Each end of a field carrier's deck is a welded equipment bay. This part is the bay's end wall, through which the electronics are fitted and serviced.

Datum: centre of the lower edge.

- Welds to side walls 600 mm apart over their outer faces, to a floor at 0 to 6 mm and to a cross bar at 334 to 349 mm. Outside the side walls, the plates that carry the legs are welded to its side edges, at 0 to 20 and 219 to 239 mm.
- The largest unit, 200 mm wide and 165 mm high, must pass in over the sill and be set down on the floor.
- A removable panel, 596 mm wide, covers the opening. Its M6 screws sit at ±92 and ±276 mm, 77 and 316 mm up. A foam seal 6 mm wide runs inside them.
- With a leg straight out sideways, opposed forces of about 60 kN enter one side at heights of 10 and 229 mm, shared with a parallel wall 286 mm inboard. Steep climbs add to this.
- Wet, muddy surroundings.
- Yearly need: 200.

A wall with a large opening has to work as a frame, so the question is how much steel to leave round the hole. I cut it from 6 mm S355 by laser, 600 × 341 mm, and tap it. It has no bends, and it welds to its steel neighbours.

The window is 476 × 207 mm. Its sill is 93 mm up, 87 above the floor's top, so the 165 mm unit passes in with its top 252 mm above the floor, below the window's top edge at 294, and is then lowered. The corners have 25 mm radii to ease the stress there.

At each side 62 mm remains, room for the seal and a screw 24 mm from the edge. These strips are the weak section. I estimate about 310 MPa in them on the steepest climb, close to the steel's 355, and this has to be tested. The eight M6 threads get one diameter of engagement in the plate, enough for a cover.

CAD program (OpenSCAD, mm):

```openscad
// End frame, drawn where it stands in the deck: z is up, x points out of the bay,
// and the brief's datum lies at x = 1052, y = 0, z = 995.

$fn = 96;

FOOT_Z = 995;
WALL = 6;
NOSE_Y = 300;
NOSE_X = 1052;
NOSE_HIGH = 1336;
END_SCREWS = [for (y = [-276, -92, 92, 276], z = [1072, 1311]) [y, z]];
END_SCREW_D = 6;

module oblong(x0, x1, y0, y1, radius = 0) {
    translate([x0 + radius, y0 + radius])
        offset(r = radius)
            square([x1 - x0 - 2 * radius, y1 - y0 - 2 * radius]);
}

// One face of a sheet, with its holes and windows.
module blank() {
    difference() {
        oblong(-NOSE_Y, NOSE_Y, FOOT_Z, NOSE_HIGH);
        oblong(-238, 238, 1088, 1295, 25);
        for (point = END_SCREWS)
            translate(point)
                circle(d = END_SCREW_D);
    }
}

translate([NOSE_X, 0, 0])
    rotate([90, 0, 90])
        linear_extrude(height = WALL)
            blank();
```
